- Body of a 32 A, 400 V wall socket; 50,000 yearly. 100 °C near contacts, flame-retardant.
- Datum: socket axis; y forward from the wiring face; x right, z up, seen from behind.
- Plug: shroud 63.4/55.6, enters 45 from y 71.5; bottom ridge 6 wide, to radius 38.2. Pins 6, earth 8, which must not reach live contacts.
- Contacts: 30.3 circle, 72° apart. Bottom earth 10.8 diameter, y 2.5–56.5; four others 8.8, y 2.5–48.5. 30 N both ways. M4 screws at y 6.5 face 0°, ±24°, ±47° from up.
- Rear cover: two 3.5 screws, radius 20.5, 0° and 144° clockwise, seats y 16 and 3.5. Contact pockets end at y 4. Driver channel to the earth screw, between the two upper contacts: 8.7 wide, z −4…26, to y 12.7.
- Box: takes a 62 collar, ledges within y 19–22.6, seal y 24.3. Takes lugs to radius 32.8: top x −8.5…12; bottom x −12…8.5; right z −20…1.5; left z 12.5…21.5.
- Lid: hinge y 48.6, z 45.3; knuckle 27.8 wide; pin 10.4 left, grooved for a key, 5.3 right with 6.1 barbs; spring leg at x −13.35, y 38.5, z 34; stop force 310 N. Skirt reaches back to y 65.5; gasket seals on the rim at y 71.5, for IP44.

The plug, contacts and hinge must keep their places relative to each other, so one moulding carries all three. Flame-retardant PA6 suits the heat and insulates each pole.

The ring gap is 64.3 mm outside and 53.4 mm inside at its floor, with 0.6° of draft opening it toward the mouth. It is 45.2 mm deep. The 7 mm keyway reaches radius 38.6 mm.

Each contact drops from behind into its own tube. A lip at the front, 6.8 mm for the live poles, takes the pull of the plug. Those holes widen only to 7.3 mm at the face, which keeps out an 8 mm earth pin. Slots in the tubes let the clamp screws through and keep them facing upward.

The carrier is hollow from behind, because a solid block would sink and cool slowly. Two axial cores form the inside and two side jaws the outside. The pin bores run along the jaws' travel, and the hinge pocket opens to the front.

CAD program (build123d, mm):

```python
"""Housing."""

from math import acos, atan2, cos, degrees, hypot, radians, sin, tan
from build123d import *

DRAFT = 0.6
SLOPE = tan(radians(DRAFT))
WALL, SEAM_H = 2.0, 0.1
CONTACT_CIRCLE = 30.3
PHASE_PIN, EARTH_PIN = 6.0, 8.0
BORE_D, CARRIER_D, CARRIER_WALL = 64.3, 53.4, 1.6  # at the floor of the ring gap
MOUTH_Y, PLUG_DEPTH = 71.5, 45.2
FLOOR_Y = MOUTH_Y - PLUG_DEPTH
KEYWAY_W, KEYWAY_R, KEYWAY_ROUND, KEYWAY_WALL = 7.0, 38.6, 0.8, 2.6  # for a key 6 wide and up to 6.5 high
BARREL_R = 35.9
RIM_R = 33.15  # barrel and keyway taper under the skirt to a sealing land 0.5 wide
SHOULDER_R, SHOULDER_Y, SHOULDER_END = 36.4, 24.3, 26.3
STEP_R, STEP_Y = 32.8, 22.6
COLLAR_R, COLLAR_Y = 31.0, 12.2
REBATE_R, REBATE_Y, COLLAR_BORE_R = 30.0, 15.8, 28.6
LUG_R, LUG_Y, LUG_L = 32.8, 14.0, 5.0  # bayonet to the back box
LUGS_X = [(1, -8.5, 12.0), (-1, -12.0, 8.5)]  # side, from x, to x
LUGS_Z = [(1, -20.0, 1.5), (-1, 12.5, 21.5)]  # side, from z, to z; uneven, so that the box fits one way
LABEL_Y, LABEL_L, LABEL_H, LABEL_DEEP = 33.5, 24.0, 31.0, 0.25
FIN_Y, FIN_R, FIN_T = 11.6, 26.7, 1.0
FLUTE_W, FLUTE_R, FLUTE_Y = 6.6, 17.5, 29.3  # cores the carrier in front of each screw boss
FIXING_R, FIXINGS = 20.5, [(0, 14.0), (144, 1.5)]  # clock angle, y under the screw's head
BOSS_D = 7.2
PILOT_D = 2.8
HINGE_Y, HINGE_Z = 48.6, 45.3
CHEEK_X, CHEEK_R, WINDOW_X = 19.6, 6.7, 14.1
BRIDGE_Z, WINDOW_Y, ROOT_BLEND = 40.0, 37.6, 1.2
HINGE_NECK_D = 5.3
HINGE_PLAY = 0.2
RECESS_D = 7.6
RECESS_X = 16.6
JOURNAL_D = 10.4
GROOVE_R = 3.2
SEAT_Z = 34.0  # pad under the spring's leg
LID_R = 37.6
SKIRT_Y = 65.5
LEG_SLANT = 30.0
LEG_X = -13.35
OPEN_ANGLE = 70.0
DISC_R = 26.4
CHANNEL_W = 6.7
CHANNEL_WALL = 1.0
CHANNEL_END = 12.7
WALLS_Z = -4.0
POCKET_Y = 4.0
TAIL_Y = 2.5
END_FLOAT = 0.4
SCREW_AT = 4.0
SCREW_D = 4.0


class Contact:
    """Sizes of a sleeve and of its tube, from the plug's pin."""

    def __init__(self, pin, length, entry, bore_offset, band_t, band_preload):
        self.length, self.entry, self.wire_mouth = length, entry, entry + 0.6
        self.bore_offset = bore_offset  # of the contact's wire bore, away from the screw; not used here
        self.band_t, self.band_preload = band_t, band_preload  # of the spring band round the contact; not used here
        self.tail, self.fingers, self.groove, self.nose = pin + 2.8, pin + 2.4, pin + 2.4 - 2 * band_t, pin + 1.4
        self.throat, self.relief, self.lip = pin - 0.05, pin + 0.2, pin + 0.8
        self.depth = TAIL_Y + length - FLOOR_Y + 1.5
        self.slit = self.depth - 1
        self.lip_y = TAIL_Y + length + END_FLOAT
        self.tube_bore, self.tube = pin + 4, pin + 6


PHASE = Contact(PHASE_PIN, length=46.0, entry=5.6, bore_offset=0.85, band_t=0.3, band_preload=20.0)
EARTH = Contact(EARTH_PIN, length=54.0, entry=6.6, bore_offset=0, band_t=0.4, band_preload=19.0)  # longer: makes first, breaks last


def clock(r, angle):
    """x and z at a clock angle."""
    return Vector(r * sin(radians(angle)), r * cos(radians(angle)))


def outward(angle):
    """The direction of a clock angle in space."""
    return Vector(0, 0, 1).rotate(Axis.Y, angle)


POLES = [(kind, clock(CONTACT_CIRCLE / 2, 180 - 72 * k), facing)
         for k, (kind, facing) in enumerate([(EARTH, 0), (PHASE, 47), (PHASE, 24), (PHASE, -24), (PHASE, -47)])]


def station(y):
    """The plane across the axis at y; it looks to the rear."""
    return Plane.XZ.offset(-y)


def drafted(outline, start, end, draft=DRAFT):
    """An outline drawn along the axis; it shrinks toward the end, or grows with a negative draft."""
    prisms = [Solid.extrude(station(start) * face, (0, end - start, 0)) for face in outline.faces()]
    neutral = Plane((0, start, 0), z_dir=(0, end - start, 0))
    return [prism.draft(prism.faces().filter_by(Axis.Y, reverse=True), neutral, draft) for prism in prisms]


def peg(at, d, start, end, draft=DRAFT):
    """A round boss or core pin along the axis, d across at its start."""
    plane = Plane((at.X, start, at.Y), z_dir=(0, end - start, 0))
    return Solid.make_cone(d / 2, d / 2 - abs(end - start) * tan(radians(draft)), abs(end - start), plane)


def seam(start, end, across):
    """The fine ridge where two parts of the mould meet."""
    way = Vector(end) - Vector(start)
    with BuildPart() as ridge:
        with BuildSketch(Pos(Z=-2 * SEAM_H) * Location(Plane(start, x_dir=across, z_dir=way))):
            RegularPolygon(3 * SEAM_H, 4)
        extrude(amount=way.length)
    return ridge.part


def tangent_slope(y, z, r):
    """Rise in degrees of the line from (y, z) behind the hinge over a circle about it."""
    return degrees(atan2(HINGE_Z - z, HINGE_Y - y)) + 90 - degrees(acos(r / hypot(HINGE_Y - y, HINGE_Z - z)))


def off_hinge(r, angle):
    """y and z at a distance from the hinge; the angle runs from +Y toward +Z."""
    return HINGE_Y + r * cos(radians(angle)), HINGE_Z + r * sin(radians(angle))


BRIDGE_RISE = tangent_slope(SHOULDER_END, BRIDGE_Z, CHEEK_R)
WINDOW_Z = BRIDGE_Z + (WINDOW_Y - SHOULDER_END) * tan(radians(BRIDGE_RISE))
AXIS = Vector(0, 0)


def lobe(width, r, corner):
    """A rounded tongue that reaches down to r below the axis."""
    with BuildSketch() as outline, Locations((0, -r)):
        RectangleRounded(width, 16, corner, align=(Align.CENTER, Align.MIN))
    return outline.sketch


def keyway(grow):
    """The keyway's outline, widened by grow."""
    return lobe(KEYWAY_W + 2 * grow, KEYWAY_R + grow, KEYWAY_ROUND + grow)


def keyed(r, tongue):
    """A circle with a tongue at the bottom."""
    with BuildSketch() as outline:
        Circle(r)
        add(tongue)
    return outline.sketch


def hinge_pocket(front):
    """The room between the cheeks and under the bridge, open to the front."""
    rear, foot = SHOULDER_END + WALL, 28.0
    # Bridge, window and hollow cheeks, each from y, half width and top at its two ends
    rooms = [[(rear, WINDOW_X, BRIDGE_Z - 1.2), (WINDOW_Y, WINDOW_X, WINDOW_Z - 2.5)],
             [(WINDOW_Y, WINDOW_X, 55.0), (front, WINDOW_X, 56.0)],
             [(rear + 1.5, CHEEK_X - 2.6, BRIDGE_Z - 1.6), (front, CHEEK_X - 2.6, BRIDGE_Z - 1.1)]]
    with BuildPart() as pocket:
        for room in rooms:
            for y, half, top in room:
                with BuildSketch(station(y)), Locations((0, foot)):
                    Rectangle(2 * (half + (y - WINDOW_Y) * SLOPE), top - foot, align=(Align.CENTER, Align.MIN))
            loft()
    return pocket.part


def journal_groove(play):
    """It lets the spring's wire by, and a key of the left cheek stands in it."""
    with BuildSketch() as groove:
        with Locations(Rot(Z=LEG_SLANT - 90) * Pos(play, 0)):
            Polygon(AXIS, (GROOVE_R, 0), (GROOVE_R, -JOURNAL_D), (JOURNAL_D, 0), clock(JOURNAL_D, 85 - OPEN_ANGLE), align=None)
        Circle(GROOVE_R + play, mode=Mode.SUBTRACT)
    return groove.sketch


def hinge_block():
    """Cheeks and bridge, drafted both ways from the seam and blended into the barrel."""
    with BuildPart() as block:
        for x in (0, CHEEK_X):
            less = x * SLOPE
            r = CHEEK_R - less
            with BuildSketch(Plane.YZ.offset(x)):
                with BuildLine():
                    corner = (SHOULDER_END + less, BRIDGE_Z - less * tan(radians(45 - BRIDGE_RISE / 2)))
                    Polyline(off_hinge(r, 90 + BRIDGE_RISE), corner, (corner[0], 29), (HINGE_Y + r, 29), off_hinge(r, 0))
                    CenterArc((HINGE_Y, HINGE_Z), r, 0, 90 + BRIDGE_RISE)
                make_face()
        loft(ruled=True)
        fillet(block.faces().sort_by(Axis.X)[-1].edges().sort_by(Axis.Z)[1:], 0.6)
        mirror(about=Plane.YZ)
        add(peg(AXIS, 2 * BARREL_R - 0.1, SHOULDER_Y + 0.2, SKIRT_Y), rotation=(0, 90, 0))
        fillet(block.edges(Select.NEW), ROOT_BLEND)
        add(seam((0, SHOULDER_END + 0.2, BRIDGE_Z + 0.1), (0, WINDOW_Y + 0.2, WINDOW_Z + 0.1), (1, 0, 0)))
        with Locations(Plane.YZ.offset(CHEEK_X) * Pos(HINGE_Y, HINGE_Z)):
            CounterBoreHole((HINGE_NECK_D + HINGE_PLAY) / 2, RECESS_D / 2, CHEEK_X - RECESS_X)
        with BuildSketch(Plane.YZ.offset(-RECESS_X)), Locations((HINGE_Y, HINGE_Z)):
            Circle((JOURNAL_D + HINGE_PLAY) / 2)
        extrude(amount=RECESS_X - CHEEK_X, mode=Mode.SUBTRACT)
        with BuildSketch(Plane.YZ), Locations((HINGE_Y, HINGE_Z)):
            Circle((JOURNAL_D + HINGE_PLAY) / 2)
            add(journal_groove(HINGE_PLAY / 2), mode=Mode.SUBTRACT)
        extrude(amount=-RECESS_X, mode=Mode.SUBTRACT)
        add(hinge_pocket(MOUTH_Y), mode=Mode.SUBTRACT)
        fillet([block.edges().sort_by_distance((x, WINDOW_Y, WINDOW_Z - 1))[0] for x in (WINDOW_X, -WINDOW_X)], 0.8)
        with BuildSketch(Plane.YZ.offset(LEG_X)):  # the spring's leg rides up a ramp on to its pad
            Polygon((SHOULDER_END + 1, 31), (HINGE_Y + 6, 31), (WINDOW_Y + 3, SEAT_Z), (SHOULDER_END + 1, SEAT_Z + 0.15), align=None)
        extrude(amount=2, both=True)
    return block.part


def flutes(grow):
    """Outlines of the two grooves along the carrier, widened by grow."""
    with BuildSketch() as outline:
        for angle, _ in FIXINGS:
            with Locations(Rot(Z=-angle) * Pos(0, FLUTE_R - grow)):
                RectangleRounded(FLUTE_W + 2 * grow, 14, 1.5, align=(Align.CENTER, Align.MIN))
    return outline.sketch


face_y, tube_y = MOUTH_Y - WALL, POCKET_Y + 0.1
with BuildPart() as lugs:
    with BuildSketch(station(LUG_Y)):
        for side, a, b in LUGS_X:
            with Locations(((a + b) / 2, side * COLLAR_R)):
                Rectangle(b - a, 20)
        for side, a, b in LUGS_Z:
            with Locations((side * COLLAR_R, (a + b) / 2)):
                Rectangle(20, b - a)
    extrude(amount=-LUG_L)
    with BuildSketch(), Locations((LUG_R, LUG_Y)):
        RectangleRounded(LUG_R - REBATE_R - 0.2, LUG_L, 0.5, align=(Align.MAX, Align.MIN))
    revolve(axis=Axis.Y, mode=Mode.INTERSECT)
with BuildPart() as label:
    with BuildSketch(Plane.YZ), Locations((LABEL_Y + LABEL_L / 2, 0)):
        RectangleRounded(LABEL_L, LABEL_H, 0.8)
    extrude(amount=LID_R)
    add(peg(AXIS, 2 * (BARREL_R - LABEL_DEEP), SHOULDER_END, MOUTH_Y), mode=Mode.SUBTRACT)
with BuildPart() as bulge:  # over the keyway
    for y, grow in [(SHOULDER_Y + 0.5, KEYWAY_WALL), (SKIRT_Y, KEYWAY_WALL - 0.45), (MOUTH_Y, RIM_R - BORE_D / 2)]:
        with BuildSketch(station(y)):
            add(keyway(grow))
    loft(ruled=True)
with BuildPart() as carrier:
    add(peg(AXIS, CARRIER_D, FLOOR_Y, MOUTH_Y))
    fillet(carrier.edges().sort_by(Axis.Y)[-1], 1.2)
    add(drafted(flutes(0), FLUTE_Y, MOUTH_Y, -DRAFT), mode=Mode.SUBTRACT)
with BuildPart() as hollow:
    add(peg(AXIS, CARRIER_D - 2 * CARRIER_WALL, SHOULDER_Y, face_y))
    add(drafted(flutes(WALL), FLUTE_Y - WALL, face_y, -DRAFT), mode=Mode.SUBTRACT)

with BuildPart() as housing:
    with BuildSketch() as wall:  # collar, step, shoulder and barrel
        Polygon((0, SHOULDER_Y), (COLLAR_BORE_R - 0.2, SHOULDER_Y), (COLLAR_BORE_R, REBATE_Y), (REBATE_R - 0.1, REBATE_Y),
                (REBATE_R, COLLAR_Y), (COLLAR_R, COLLAR_Y), (COLLAR_R, STEP_Y), (STEP_R, STEP_Y), (STEP_R, SHOULDER_Y),
                (SHOULDER_R, SHOULDER_Y), (SHOULDER_R, SHOULDER_END), (BARREL_R, SHOULDER_END + 0.5),
                (BARREL_R - (SKIRT_Y - SHOULDER_END) * SLOPE, SKIRT_Y), (RIM_R, MOUTH_Y), (0, MOUTH_Y), align=None)
        rounded = [(STEP_R, STEP_Y), (SHOULDER_R, SHOULDER_Y), (COLLAR_R, COLLAR_Y), (COLLAR_R, STEP_Y),
                   (COLLAR_BORE_R, REBATE_Y), (COLLAR_BORE_R, SHOULDER_Y)]
        fillet([wall.vertices().sort_by_distance(corner)[0] for corner in rounded], 0.4)
    revolve(axis=Axis.Y)
    add([lugs.part, hinge_block(), bulge.part])
    add(label.part, mode=Mode.SUBTRACT)
    add(drafted(keyed(BORE_D / 2, keyway(0)), FLOOR_Y, MOUTH_Y, -DRAFT), mode=Mode.SUBTRACT)
    add(carrier.part)
    add(hollow.part, mode=Mode.SUBTRACT)

    for kind, at, facing in POLES:  # a tube for each sleeve, braced by a fin except at the earth
        add(peg(at, kind.tube, tube_y, face_y, -DRAFT))
        if kind is PHASE:
            along = at.dot(clock(1, facing))
            reach = (FIN_R**2 - at.length**2 + along**2) ** 0.5 - along
            with BuildSketch(mode=Mode.PRIVATE) as fin, Locations(Pos(at) * Rot(Z=-facing)):
                Rectangle(FIN_T, reach, align=(Align.CENTER, Align.MIN))
            add(drafted(fin.sketch, FIN_Y, SHOULDER_Y, -DRAFT))
            add(drafted(fin.sketch, FIN_Y, face_y, -DRAFT)[0] & peg(AXIS, CARRIER_D - CARRIER_WALL, SHOULDER_Y, face_y))
    for angle, seat in FIXINGS:
        add(peg(clock(FIXING_R, angle), BOSS_D, seat + WALL, FLUTE_Y - WALL, -DRAFT))
        add(peg(clock(FIXING_R, angle), PILOT_D, seat + WALL, FLUTE_Y - 1.5), mode=Mode.SUBTRACT)
    for kind, at, facing in POLES:  # stepped bore with its lip, and the slot for the screw
        add(peg(at, kind.tube_bore, tube_y, kind.lip_y), mode=Mode.SUBTRACT)
        add(peg(at, kind.lip, kind.lip_y, MOUTH_Y, -DRAFT), mode=Mode.SUBTRACT)  # a live hole stops the earth pin at the face
        with BuildSketch(Plane((at.X, TAIL_Y, at.Y), x_dir=(0, 1, 0), z_dir=outward(facing))):
            Trapezoid(SCREW_D + 0.6, SCREW_AT + SCREW_D / 2 + 2 * END_FLOAT, 89, rotation=-90, align=(Align.CENTER, Align.MIN))
        extrude(amount=kind.tube / 2 + 0.5, mode=Mode.SUBTRACT)
    with BuildSketch(mode=Mode.PRIVATE) as gap, Locations((0, WALLS_Z)):  # room for the rear cover's driver channel
        Rectangle(CHANNEL_W + 2 * CHANNEL_WALL + 0.5, DISC_R, align=(Align.CENTER, Align.MIN))
    add(drafted(gap.sketch, TAIL_Y, CHANNEL_END + 0.2), mode=Mode.SUBTRACT)

result = housing.part
```
